The upper run of a robot's rubber track slides over a support that also sets the track's tension. Design that support; one a side, 80 a year.

Put the datum midway between the tips of two upright M10 jack screws, which stand 36 mm apart along the track and push the support up. The track's nylon lugs slide 11 mm above the tips. They are 62 mm wide and 60 mm apart. Guide horns, 19 mm wide, hang 7 mm below the sliding level, with their middle 22 mm outboard of the screws. The track falls away at 7 degrees at both ends.

The hull's side is 15 mm inboard of the screws, the track's outer edge 55 mm outboard. Lock nuts end 50 mm below the tips. The track presses down with about 300 N, in mud and grit.

This is a wearing part that slides on nylon without oil, so I mill it from acetal. Wear is made up by turning the jacks.

The flat top is about 84 mm long. With lugs 60 mm apart, one always rests on it. Both ends then slope down at 8.6 degrees, a little steeper than the track, so arriving lugs never strike an edge.

A groove 20 mm wide and 13 mm deep guides the horns, with 0.5 mm at each side and 6 mm below them for dirt.

The body is 54 mm wide, and its middle lies 18 mm outboard of the jacks, so the load tries to tip it. The jacks therefore stand in blind holes 18 mm deep and 10.3 mm wide, which hold it upright. Above their tips 11 mm of acetal remain. The shoe just sits on the jacks and lifts off once the track is slack.

The model, in CadQuery:

```python
"""Track shoe.

X runs along the track, Y up and Z outboard. The brief's datum, midway between the jacks' tips, lies at (0, 126, 187).
"""

import cadquery as cq

TRACK_IN = 178
LUG_D = 18
LUG_DEPTH = 5
LUG_Z = 209
HORN_WAY = 20
SHOE_X, SHOE_Y, SHOE_R = 45, 91, 60
LUG_CROWN = LUG_DEPTH + LUG_D / 2
JACKS = [(-18, 187), (18, 187)]
SHOE_SEAT = 126

top = SHOE_Y + SHOE_R - LUG_CROWN

piece = (
    cq.Workplane("XY", origin=(0, 0, TRACK_IN))
    .polyline([(-78, top - 5), (-62, 108), (62, 108), (78, top - 5), (SHOE_X, top), (-SHOE_X, top)])
    .close()
    .extrude(232 - TRACK_IN)
)
piece = piece.edges("|Z and (<X or >X)").fillet(6)
piece = piece.edges("|Z and <Y").fillet(12)
piece = piece.edges("|Z and >Y").fillet(40)

horn_way = cq.Workplane("XZ", origin=(0, top, LUG_Z)).rect(160, HORN_WAY).extrude(13)
jack_holes = cq.Workplane("XZ", origin=(0, 108, 0)).pushPoints(JACKS).circle(10.3 / 2).extrude(108 - SHOE_SEAT)

result = piece.cut(horn_way).cut(jack_holes)
```
